- Holds a drone's antenna boom at the tail, between the body's two plates.
- Datum: the plates' tail edge, midway between them; y aft, z up, mm.
- Plates: 38 apart, each with M3 screws at x ±15.5, y -5. They come off now and then for service.
- Boom: two 7 mm aluminium rods at x ±15.5, z 6, running aft from y -6 to 75. Each has an M3 thread in its front end.
- A 6.35 mm bulkhead antenna jack points aft at x 0, z 6. It has 11 mm of thread for wall and nut, and the antenna screws on behind.
- A thin antenna lead passes aft at x 0, z -2.
- Boom and antennas weigh about 50 g; a hard landing makes that 10 N downward.
- Sun and dust.
- 300 a year.

Bores run along the rods while the plate screws enter from above and below, so a mould would need several slides. For 300 a year I sinter the part from PA12 powder, which needs no tool.

Two posts, 11 x 17 mm, fill the 38 mm between the plates and tie them together. Their ends have 4 mm holes for brass inserts, since threads cut in nylon would wear when the plates come off.

Each rod enters 30 mm deep in a 7.3 mm bore, long enough to hold it straight. A screw from the front clamps it against the bore's 4 mm floor, so it holds still despite the printing play. Behind the posts the bores continue in sleeves of 10.5 mm outside diameter, to y 24. Ribs and a 2 mm tray join the sleeves into a trough that stiffens them against the 10 N.

A 3 mm wall between the posts carries the jack, which leaves 8 mm of its thread for nut and antenna. A 3.5 mm hole below passes the other lead.

The part in CadQuery (millimetres):

```python
"""Boom base."""

import cadquery as cq

CLEAR_M3 = 3.2
PLATE_GAP = 38
BOOM_Z = 6
RAIL_X = 15.5
RAIL_D = 7
RAIL_FROM = -6
BOOM_FRONT, BOOM_BOLT_Y = -10, -5  # a screw from the front draws each rail against the floor of its bore
INSERT_D = 4
INSERT_DEEP = 7.5
PRINT_PLAY = 0.3
BOOM_POST_W, BOOM_WALL, BOOM_SLEEVE_D, BOOM_SLEEVE_TO = 11, (4, 7), 10.5, 24
SMA_D = 6.35
DIPOLE_DROP = 8
COAX_HOLE_D = 3.5


def both(x, y):
    return [(x, y), (-x, y)]


rails = both(RAIL_X, BOOM_Z)

# two posts and the wall between them
posts = (
    cq.Workplane("XY", origin=(0, 0, -PLATE_GAP / 2))
    .pushPoints(both(RAIL_X, (BOOM_FRONT + BOOM_WALL[1]) / 2))
    .rect(BOOM_POST_W, BOOM_WALL[1] - BOOM_FRONT)
    .extrude(PLATE_GAP)
    .edges("|Z")
    .fillet(2)
)
wall = cq.Workplane("XY", origin=(0, sum(BOOM_WALL) / 2, 0)).box(
    2 * RAIL_X, BOOM_WALL[1] - BOOM_WALL[0], PLATE_GAP
)

# sleeves for the rails, and the tray between them
sleeve_length = BOOM_SLEEVE_TO - BOOM_WALL[0]
sleeves = (
    cq.Workplane("XZ", origin=(0, BOOM_WALL[0], 0))
    .pushPoints(rails)
    .circle(BOOM_SLEEVE_D / 2)
    .extrude(-sleeve_length)
    .pushPoints(both(RAIL_X, BOOM_Z - 6))
    .rect(2.5, 12)
    .extrude(-sleeve_length)
    .pushPoints([(0, BOOM_Z - 12)])
    .rect(2 * RAIL_X + 2.5, 2)
    .extrude(-sleeve_length)
)

inserts = (
    cq.Workplane("XY", origin=(0, 0, PLATE_GAP / 2))
    .pushPoints(both(RAIL_X, BOOM_BOLT_Y))
    .circle(INSERT_D / 2)
    .extrude(-INSERT_DEEP)
)

result = (
    posts.union(wall)
    .union(sleeves)
    .copyWorkplane(cq.Workplane("ZX", origin=(0, BOOM_SLEEVE_TO, 0)))
    .pushPoints([(z, x) for x, z in rails])
    .cboreHole(CLEAR_M3 + PRINT_PLAY, RAIL_D + PRINT_PLAY, BOOM_SLEEVE_TO - RAIL_FROM)
    .pushPoints([(BOOM_Z, 0)])
    .hole(SMA_D + PRINT_PLAY)
    .pushPoints([(BOOM_Z - DIPOLE_DROP, 0)])
    .hole(COAX_HOLE_D)
    .cut(inserts)
    .cut(inserts.mirror("XY"))
)
```
